This is the lower half of a greased gear case over a floor robot's driven turntable. The datum is the turntable's upright axis, with heights from the floor.

The case closes a round well, 51.9 mm across at its top edge, z 28. Chassis bosses with 2.2 mm pilot holes stand at that height at (±32.5, 0) and (40, 36.5). The turntable's 6 mm neck carries two 686 ball bearings (13 mm outside, 5 wide), at z 24 to 29 and 31 to 36; a clip 11 mm across turns above them. The turntable's top turns at z 26.3, with a dish round the neck, 17 mm across and down to z 23.5. Thrust at the floor loads the bearings sideways with 10 and 8 N, and the turntable pushes up with 3 N. A gear with a 5.2 mm hub turns at (0, 21) on a fixed 2 mm steel pin, its underside at z 34. Its disc, 33.2 mm across, and the gear that it drives, 36.8 mm across on the turntable's axis, turn higher up, inside the cover. A 130-size motor (20.1 wide, 15.1 over its flats, 25 long, front boss 6.1) lies along x at y 21, z 37.5, its front at x 21.5. A cover closes the case from above. Yearly need: 100,000.

PA6 takes pressed-in steel without cracking and stands up to gear grease. I split the case at the motor's axis, z 37.5, so that motor and gears drop in from above and the mould needs no slides.

A 1.5 mm plate covers the well, and a 1.2 mm spigot centres it with 0.25 mm of room all round. One hub holds both bearings. Each is pressed from its own end into a 12.96 mm seat, up to a 2 mm ledge between them. The lower one therefore passes the turntable's upward push straight into that ledge, and the three chassis screws hold the case down.

The gear's pin is pressed 3.6 mm deep into a boss whose top, at z 34, carries the gear. A cross rib seats the motor's front boss and two low ribs carry its lower flat, so it can't turn. The end wall is notched for the terminals. Four bosses at the rim take the cover's screws, with ribs tying them to the wall.

The part in FreeCAD (millimetres):

```python
"""Drive case."""

import math
import FreeCAD as App
import Part
from FreeCAD import Vector

DRAFT, PIN_DRAFT = 0.7, 0.55  # degrees, on walls and in screw holes
THIN = 1.5  # inner cases and ribs
PLAY = 0.2  # of a moulded running fit, on the diameter
WIDE_PLAY = 0.5  # of large spigots and of seats that lie far apart
LEAD_IN = 0.3
BOSS_D = 5.5
PILOT_D = 2.2
CLEAR_D = 2.8
SHAFT_D = 2  # the gear's pin
PIN_SEAT_D = SHAFT_D - 0.02
FLOOR_Z = 8
MODULE = 0.5
PINION_TEETH = 12
SPINDLE_TEETH = 72
CROWN_Y = MODULE * (PINION_TEETH + SPINDLE_TEETH) / 2
BEARING, BEARING_LANDS, BEARING_Z, BEARING_SEAT_D = (6, 13, 5), (8.2, 11.4), (24, 31), 12.96  # two ball bearings 686 carry the turntable
WELL_R, WELL_Z = 26.2, 28
CASE_R = 21
CASE_CROWN_R = 18.7
CASE_SPLIT_Z = 37.5
DRIVE_MOTOR_X = 21.5
CASE_SCREWS, CASE_TIE_W = [(17, -17), (-17, -17), (-18.5, 32), (40, 6)], 4.6
DRIVE_EARS = [(32.5, 0), (-32.5, 0), (40, 36.5)]
CROWN_HUB_Z = 34
CROWN_PIN_Z = 30.4
CAN_130 = dict(d=20.1, flats=15.1, body=25, cap=5, tabs=3, boss=6.1, boss_h=1.6, shaft=9)
TAB_SHARE = 0.33
Z_AXIS = Vector(0, 0, 1)


def lean(height, draft=DRAFT):
    """How far a drafted face leans over that height."""
    return abs(height) * math.tan(math.radians(draft))


def spin(profile, at=(0, 0)):
    """Revolves (r, z) corners about the upright through `at`."""
    x, y = at
    points = [Vector(x + r, y, z) for r, z in profile]
    face = Part.Face(Part.makePolygon(points + points[:1]))
    return face.revolve(Vector(x, y, 0), Z_AXIS, 360)


def block(spots, size, z0, z1, angle=0):
    """Drafted ribs or pockets that have their size at z0."""
    solids = []
    for x, y in spots:
        outlines = []
        for z, inset in [(z0, 0), (z1, lean(z1 - z0))]:
            a, b = size[0] / 2 - inset, size[1] / 2 - inset
            outlines.append(Part.makePolygon([Vector(-a, -b, z), Vector(a, -b, z), Vector(a, b, z), Vector(-a, b, z), Vector(-a, -b, z)]))
        solid = Part.makeLoft(outlines, True, True)
        solid.rotate(Vector(0, 0, 0), Z_AXIS, angle)
        solid.translate(Vector(x, y, 0))
        solids.append(solid)
    return solids


def post(spots, d, z0, z1):
    """Drafted round posts or bores that are d across at z0."""
    way = Vector(0, 0, math.copysign(1, z1 - z0))
    return [Part.makeCone(d / 2, d / 2 - lean(z1 - z0), abs(z1 - z0), Vector(x, y, z0), way) for x, y in spots]


def rod(spots, d, z0, z1):
    """Short round faces and pin holes, which need no draft."""
    return [Part.makeCylinder(d / 2, abs(z1 - z0), Vector(x, y, min(z0, z1))) for x, y in spots]


def bore(spots, d, mouth, end, draft=0):
    """Pin holes with a lead-in at the mouth."""
    way, narrower = math.copysign(LEAD_IN, end - mouth), lean(end - mouth, draft)
    profile = [(0, mouth), (d / 2 + LEAD_IN, mouth), (d / 2, mouth + way), (d / 2 - narrower, end), (0, end)]
    return [spin(profile, spot) for spot in spots]


def pilots(spots, mouth, end):
    """Holes for thread-forming screws."""
    return bore(spots, PILOT_D, mouth, end, PIN_DRAFT)


def bosses(body, spots, root, tip, floor):
    """Screw bosses from root to tip, cored down to floor."""
    body = body.fuse(post(spots, BOSS_D + 2 * lean(tip - root), root, tip)).removeSplitter()
    return body.cut(pilots(spots, tip, floor))


def along_x(y, z, d, x0, x1):
    return Part.makeCylinder(d / 2, x1 - x0, Vector(x0, y, z), Vector(1, 0, 0))


def slot(start, end, width, z, height):
    """A plate with round ends about start and end."""
    a, b = Vector(*start, z), Vector(*end, z)
    along = (b - a).normalize() * (width / 2)
    side = Vector(-along.y, along.x, 0)
    edges = [
        Part.LineSegment(a + side, b + side).toShape(),
        Part.Arc(b + side, b + along, b - side).toShape(),
        Part.LineSegment(b - side, a - side).toShape(),
        Part.Arc(a - side, a - along, a + side).toShape(),
    ]
    return Part.Face(Part.Wire(edges)).extrude(Vector(0, 0, height))


MOTOR_END_X = DRIVE_MOTOR_X + CAN_130["body"]
CASE_TIES = list(zip(CASE_SCREWS, [(0, 0), (0, 0), (0, CROWN_Y), (CASE_SCREWS[3][0], CROWN_Y)]))  # each screw, and where its ear points


def case_shape(inset, z0, z1):
    """The gear case and motor bay, less `inset` all round, narrowing from z0 to z1."""
    length = MOTOR_END_X + PLAY + THIN - inset
    return [
        *post([(0, 0)], 2 * (CASE_R - inset), z0, z1),
        *post([(0, CROWN_Y)], 2 * (CASE_CROWN_R - inset), z0, z1),
        *block([(length / 2, CROWN_Y)], (length, CAN_130["d"] + 0.6 + 2 * (THIN - inset)), z0, z1),
    ]


def terminal_gap(way):
    """Where the motor's rear boss and terminals pass the end wall."""
    return [
        along_x(CROWN_Y, CASE_SPLIT_Z, CAN_130["boss"] + 0.1, DRIVE_MOTOR_X - 3, MOTOR_END_X + 2.5),
        *block([(MOTOR_END_X + 1, CROWN_Y)], (3, 2 * TAB_SHARE * CAN_130["d"] + 2), CASE_SPLIT_Z, CASE_SPLIT_Z + way * THIN),
    ]


def motor_cradle(body, floor):
    """What each half of the case has to hold the motor by its front boss, its flats and its end cap."""
    way = math.copysign(1, floor - CASE_SPLIT_Z)
    ribs = block([(DRIVE_MOTOR_X - THIN / 2 - 0.1, CROWN_Y)], (THIN, CAN_130["d"] + 2), floor, CASE_SPLIT_Z)
    ribs += block([(DRIVE_MOTOR_X + x, CROWN_Y) for x in (4, 17)], (1.2, 12), floor, CASE_SPLIT_Z + way * CAN_130["flats"] / 2)
    return body.fuse(ribs).removeSplitter().cut(terminal_gap(way))


floor = WELL_Z + THIN
# a plate with a spigot shuts the well
case = rod([(0, 0)], 2 * (WELL_R + THIN), WELL_Z, floor)[0]
spigot = WELL_R - lean(WELL_Z - FLOOR_Z) - WIDE_PLAY / 2
case = case.fuse(spin([(spigot - 1.3, WELL_Z), (spigot - 1.3, WELL_Z - 1.2), (spigot - LEAD_IN, WELL_Z - 1.2), (spigot, WELL_Z - 1.2 + LEAD_IN), (spigot, WELL_Z)]))
ears = [*zip(DRIVE_EARS, [(0, 0), (0, 0), (DRIVE_EARS[2][0], CROWN_Y)]), *CASE_TIES[2:]]
case = case.fuse([slot(screw, root, 7, WELL_Z, THIN) for screw, root in ears]).removeSplitter()
case = case.fuse(case_shape(-lean(CASE_SPLIT_Z - WELL_Z), WELL_Z, CASE_SPLIT_Z)).removeSplitter()
ties = []
for (x, y), (u, v) in CASE_TIES:
    ties += block([((x + u) / 2, (y + v) / 2)], (math.hypot(x - u, y - v), CASE_TIE_W), floor, CASE_SPLIT_Z, angle=math.degrees(math.atan2(y - v, x - u)))
case = case.fuse(ties).removeSplitter()
case = case.cut(case_shape(THIN, CASE_SPLIT_Z, floor)).removeSplitter()
case = bosses(case, CASE_SCREWS, floor, CASE_SPLIT_Z, floor)
case = case.cut(rod(DRIVE_EARS, CLEAR_D, WELL_Z, floor))
case = motor_cradle(case, floor)
# a bearing is pressed in from each end of the hub, up to the ledge between them; the seat of the crown gear's pin
low, ledge, top = BEARING_Z[0] + LEAD_IN, BEARING_Z[0] + BEARING[2], BEARING_Z[1] + BEARING[2]
hub = post([(0, 0)], BEARING[1] + 2 * THIN + PLAY, floor, top)
hub += post([(0, 0)], BEARING[1] + 2 * THIN, WELL_Z, low)
case = case.fuse(hub).removeSplitter()
case = case.cut(rod([(0, 0)], BEARING_LANDS[1], low, top))
case = case.cut(bore([(0, 0)], BEARING_SEAT_D, low, ledge))
case = case.cut(bore([(0, 0)], BEARING_SEAT_D, top, BEARING_Z[1]))
case = case.fuse(post([(0, CROWN_Y)], BOSS_D, floor, CROWN_HUB_Z)).removeSplitter()
case = case.cut(bore([(0, CROWN_Y)], PIN_SEAT_D, CROWN_HUB_Z, CROWN_PIN_Z))

result = case.removeSplitter()
Part.show(result)
```
